- Mounts a polishing spindle on a robot's tool face and houses the slip ring on the spindle's back.
- Robot side, ISO 9409-1-40-4-M6: centring bore Ø25 × 6.2, four M6 threads on Ø40 at 45°, Ø6 dowel at (20, 0) standing 6 mm proud. Bore and dowel are true to 0.025 mm.
- Spindle side: body 56 mm square, pilot Ø27 × 5, four M4 screws on Ø44 at 0°, which come up through the spindle and stand 8 mm out of it.
- Slip ring: Ø22, rising 26 mm above the spindle's face. Its Ø7.8 core and a Ø7 tube go on up through the middle of the tool face.
- Load: 1.3 kg of spindle, and 15 N at the polishing tip, 188 mm from the tool face.
- It counts against the robot's payload. Dust and paste. 400 a year.

The slip ring sets the length: 26 mm for the ring, 1 mm of air and a 2 mm roof make 29 mm. Its room is bored Ø27 to the bottom, so the same bore centres the spindle's pilot.

The M6 screws set the diameter. They go in from the spindle side before the spindle is fitted, with their heads in Ø10.5 wells, 21 mm deep. Each well lies between the bore and the outside, and Ø53 leaves 1.25 mm of wall on both sides of it. Under the heads there are 8 mm of solid metal.

The tip's 15 N bends the joint with only 15 × 0.188 = 2.8 N m, so aluminium is ample and saves payload. The part is turned from 6061 bar in two chuckings, then drilled and tapped from both ends and painted.

An Ø25 spigot, 3 mm high, and a reamed Ø6 hole locate it on the robot. An Ø18 opening lets the core and tube through.

The model, in build123d:

```python
"""Tool adapter. The origin is the centre of the robot's wrist, 68 mm above the tool face; the spindle lies towards -z."""

import math
from collections import namedtuple
from build123d import *

FLANGE_Z = -68  # wrist centre to the tool face
PITCH = {2: 0.4, 2.5: 0.45, 3: 0.5, 4: 0.7, 5: 0.8, 6: 1, 8: 1.25, 10: 1.5, 12: 1.5}  # coarse, but for M12 x 1.5
CLEAR = {2: 2.4, 2.5: 2.9, 3: 3.4, 4: 4.5, 5: 5.5, 6: 6.6, 8: 9, 10: 11}
LEAD_IN = 0.5
FIT = 0.03  # comes off every pilot
DOWN = (Align.CENTER, Align.CENTER, Align.MAX)
WAYS = {"+X": (1, 0, 0), "-X": (-1, 0, 0), "+Y": (0, 1, 0), "-Y": (0, -1, 0), "+Z": (0, 0, 1), "-Z": (0, 0, -1)}
Holes = namedtuple("Holes", "kind way at spots d depth")


def polar(r, angle, centre=(0, 0)):
    return centre[0] + r * math.cos(math.radians(angle)), centre[1] + r * math.sin(math.radians(angle))


def ring(pcd, count, start=0, centre=(0, 0)):
    return [polar(pcd / 2, start + 360 * k / count, centre) for k in range(count)]


def point(way, at, spot):
    u, v = spot
    return {"X": (at, u, v), "Y": (u, at, v), "Z": (u, v, at)}[way[1]]


def on(way, at, spot=(0, 0), x=None):
    """A place on a face, with z along the way that the face looks."""
    return Location(Plane(point(way, at, spot), x_dir=WAYS[x or ("+Y" if way[1] == "X" else "+X")], z_dir=WAYS[way]))


def pilot_depth(holes):
    return holes.depth + 3 * PITCH[holes.d]


def cut_holes(*patterns):
    for h in patterns:
        with Locations(*[on(h.way, h.at, spot) for spot in h.spots]):
            Cylinder(h.d / 2, h.depth, align=DOWN, mode=Mode.SUBTRACT)
            if h.kind == "tap":
                Cylinder((h.d - PITCH[h.d]) / 2, pilot_depth(h), align=DOWN, mode=Mode.SUBTRACT)
            if h.kind == "seat":
                Cone(h.d / 2 - LEAD_IN, h.d / 2 + LEAD_IN, 2 * LEAD_IN, align=DOWN, mode=Mode.SUBTRACT)


def outline(corners, plane=Plane.XY):
    """A polygon whose corners (u, v, radius) are rounded."""
    with BuildSketch(plane) as sketch:
        with BuildLine():
            Polyline([c[:2] for c in corners], close=True)
        make_face()
        for u, v, radius in (c for c in corners if len(c) == 3):
            fillet(sketch.vertices().sort_by_distance((u, v, 0))[0], radius)
    return sketch.sketch


FLANGE_PILOT = 25
FLANGE_SPOTS = ring(40, 4, 45)
FLANGE_DOWEL = [(20, 0)]
TOOL_D = 53
TOOL_BORE = 18
SPINDLE_Z = -97
SPINDLE_SPOTS = ring(44, 4)
RING_ROOM_D = 27
RING_ROOM_TOP = FLANGE_Z - 2
TOOL_PROFILE = [(RING_ROOM_D / 2 + 0.3, SPINDLE_Z), (TOOL_D / 2 - LEAD_IN, SPINDLE_Z), (TOOL_D / 2, SPINDLE_Z + LEAD_IN), (TOOL_D / 2, FLANGE_Z - LEAD_IN), (TOOL_D / 2 - LEAD_IN, FLANGE_Z), ((FLANGE_PILOT - FIT) / 2, FLANGE_Z),
                ((FLANGE_PILOT - FIT) / 2, FLANGE_Z + 2.5), ((FLANGE_PILOT - FIT) / 2 - LEAD_IN, FLANGE_Z + 3), (TOOL_BORE / 2, FLANGE_Z + 3),
                (TOOL_BORE / 2, RING_ROOM_TOP + 1), (TOOL_BORE / 2 + 1, RING_ROOM_TOP), (RING_ROOM_D / 2, RING_ROOM_TOP), (RING_ROOM_D / 2, SPINDLE_Z + 0.3)]
TOOL_HOLES = {
    "flange": Holes("drill", "-Z", SPINDLE_Z, FLANGE_SPOTS, CLEAR[6], FLANGE_Z - SPINDLE_Z),
    "flange heads": Holes("flat", "-Z", SPINDLE_Z, FLANGE_SPOTS, 10.5, 21),
    "spindle": Holes("tap", "-Z", SPINDLE_Z, SPINDLE_SPOTS, 4, 10),
    "dowel": Holes("ream", "+Z", FLANGE_Z, FLANGE_DOWEL, 6, 8),
}

with BuildPart() as part:
    revolve(outline(TOOL_PROFILE, Plane.XZ), Axis.Z)
    cut_holes(*TOOL_HOLES.values())

result = part.part
```
